Needed: 1,800 hinge pins a year for the linkage that lifts a breaker's contacts.

At each joint two flat links, 5 mm thick, lie on either side of an eye 17 mm thick, with 0.2 mm of air on each side. All holes are 16 mm. The joint rocks by up to 23° and carries 3.3 kN while the breaker is closed. On opening there is a jerk; count on 30 kN. The joint has to last 10,000 operations with hardly any grease.

The pin goes in from one side, in a place where only one hand reaches, and must come out again for service. A standard E-clip for a 12 mm groove, 1.3 mm thick, is in stock for this truck.

The jerk sets the strength and the rocking sets the surface. In double shear 30 kN puts 30,000 / (2 × 200) = 75 MPa on a 16 mm pin, and presses on the two thin links with about 190 MPa. A soft pin would soon be grooved there, so it is 42CrMo4, hardened, with the shank ground to 15.95 mm.

Links, eye and air add up to 27.4 mm, and the shank is exactly that long between head and groove. The head, 22 mm across and 3 mm thick, cannot pass the hole and saves a second clip, so one hand can push the pin home and clip it.

The groove is 12 mm across and 1.35 mm wide for the stock clip. Beyond it 2.65 mm of full diameter remain as a shoulder for the clip, chamfered to find the holes. The pin is turned, grooved and parted from bar in one go.

CAD program (FreeCAD, mm):

```python
"""Link pin."""

import FreeCAD as App
import Part
from FreeCAD import Vector

POLE_LINK_T = 5
LEVER_T = 17
LINK_OUT = LEVER_T / 2 + 0.2 + POLE_LINK_T


def stepped(start, *steps, edge=0.5):
    """A turned piece from z = start: each step is (diameter, z where it ends). Both ends are chamfered."""
    pieces, z = [], start
    for d, end in steps:
        pieces.append(Part.makeCylinder(d / 2, end - z, Vector(0, 0, z)))
        z = end
    body = pieces[0].multiFuse(pieces[1:]).removeSplitter()
    rims = [e for e in body.Edges
            if min(abs(e.CenterOfMass.z - start), abs(e.CenterOfMass.z - z)) < 0.01]
    return body.makeChamfer(edge, rims)


result = stepped(-LINK_OUT - 3, (22, -LINK_OUT), (15.95, LINK_OUT), (12, LINK_OUT + 1.35), (15.95, LINK_OUT + 4))
Part.show(result)
```
